An aileron servo lies on its side in a bay under each wing of a survey aircraft, with its airspeed sensor ahead of it. The bay needs a lid that comes off for service.

Datum: the point of the wing's flat underside below the servo's shaft, in the arm's middle plane; x outboard, y aft; mm.

- Opening: x -34 to 12.5, y -63 to 15.5. Between y -63 and -15 a cable channel runs on from it toward the wing's root, under a foam panel that ends beside the lid.
- Four posts for 2 mm screws at x -29.25 and 7.25, y -25.75 and 10.25. Their ends lie 1.5 inside the skin.
- A stud for a 2.6 mm screw at x -12, y -72.
- Two screw heads, 3.8 in diameter, at x -21.25, y -25.75 and 10.25, rise to the skin.
- The arm, 2.5 thick and 5.8 wide, passes out through the lid. Its shaft is 9.5 above the skin, and it swings by up to 31 degrees. Outside the lid, the ball of the aileron's rod is screwed to its end; with screw and nut it is 11.6 wide.
- Flush with the skin. Rain, wet grass.
- Left and right, 3,000 a year.

The posts end 1.5 mm inside the skin, so PC sheet of that thickness lies flush on them. It is routed flat. With no countersinks it has no inner or outer face, and one cutting program serves both wings: the lid is simply turned over.

It measures 56 x 97.5 mm. That overlaps the opening by 3.5 to 6 mm at the sides and rear, and runs 13.5 mm past it at the front to reach the stud. Only where the inboard edge crosses the cable channel does it lie free, for 48 mm.

The arm's slot is 24 long and 4.5 wide. At full swing the arm's edge is 9.5 x tan 31° + 2.9 / cos 31° = 9.1 mm from the middle at the skin, and the slot reaches 12. It leaves 1 mm on each flank, but stays open for 9 mm ahead of the upright arm and behind it. It faces down, so rain doesn't fall in; wet grass can still splash the servo and the airspeed sensor ahead of it. The servo must be a splash-proof one, and the sensor's circuit board must be lacquered, with its pressure ports kept clear. The rod's ball doesn't pass the slot: it is unscrewed from the arm before the lid comes off.

Four 2.4 mm holes and one of 3 mm take the screws. Two of 4.5 mm give room to the heads that rise beneath the lid.

The part in OpenSCAD (millimetres):

```openscad
// Wing servo cover, for the port wing.
//
// Drawn in the servo holder's frame: its origin lies at x -4.25, y -7.75 from
// the brief's datum; x runs forward, y outboard and z up into the wing.

$fn = 96;
eps = 0.01;

SHEET = 1.5;
CLEAR_2 = 2.4;
CLEAR_26 = 3;
UNDERSIDE = 117;
AILERON_AXIS = [611, 126];
SERVO_STUD = [844, 452];
HORN_X = 856;
SERVO = [13, 28.5, 27];
SERVO_SHAFT = 6.5;
ARM = 18;
ARM_BLADE = [3, 5.5];
ROD_CENTRES = 87;
HORN_EYE = 11;
CLAMP_AT = -17;
COVER_AT = [-25, 11.5];
HOLDER_POSTS = 18;

// heights of the servo's shaft and the ball on the horn, from the aileron's axis
face = UNDERSIDE - AILERON_AXIS[1];
shaft = face + 2 * SHEET + SERVO[0] / 2;
eye = face - HORN_EYE;
shaft_y = -sqrt(pow(ROD_CENTRES, 2) - pow(shaft - ARM - eye, 2));

arm_x = SERVO_SHAFT - SERVO[1] / 2;
arm_y = (ARM_BLADE[0] + ARM_BLADE[1]) / 2;

// the servo holder's origin in the wing
holder_place = [HORN_X - arm_y, AILERON_AXIS[0] + shaft_y + arm_x];


module from_wing() {
    rotate(90) translate(-holder_place) children();
}

module oblong(x0, x1, y0, y1, radius) {
    offset(r = radius) offset(delta = -radius)
        translate([x0, y0]) square([x1 - x0, y1 - y0]);
}

module servo_cover_outline() {
    oblong(HORN_X - 40, HORN_X + 16, SERVO_STUD[1] - 4.5, 545, 4);
}

module holder_posts(stations) {
    for (way = [-1, 1], y = stations)
        translate([way * HOLDER_POSTS, y]) children();
}

module slot_overall(length, width) {
    hull()
        for (way = [-1, 1])
            translate([way * (length - width) / 2, 0]) circle(d = width);
}

// In the holder's frame: screw holes, room for the clamp's screws and a slot for the arm.
module servo_cover() {
    difference() {
        linear_extrude(SHEET) from_wing() servo_cover_outline();

        translate([0, 0, -eps]) linear_extrude(SHEET + 2 * eps) {
            holder_posts(COVER_AT) circle(d = CLEAR_2);
            holder_posts([CLAMP_AT]) circle(2.25);
            from_wing() translate(SERVO_STUD) circle(d = CLEAR_26);
            translate([arm_x, arm_y]) slot_overall(24, 4.5);
        }
    }
}

servo_cover();
```
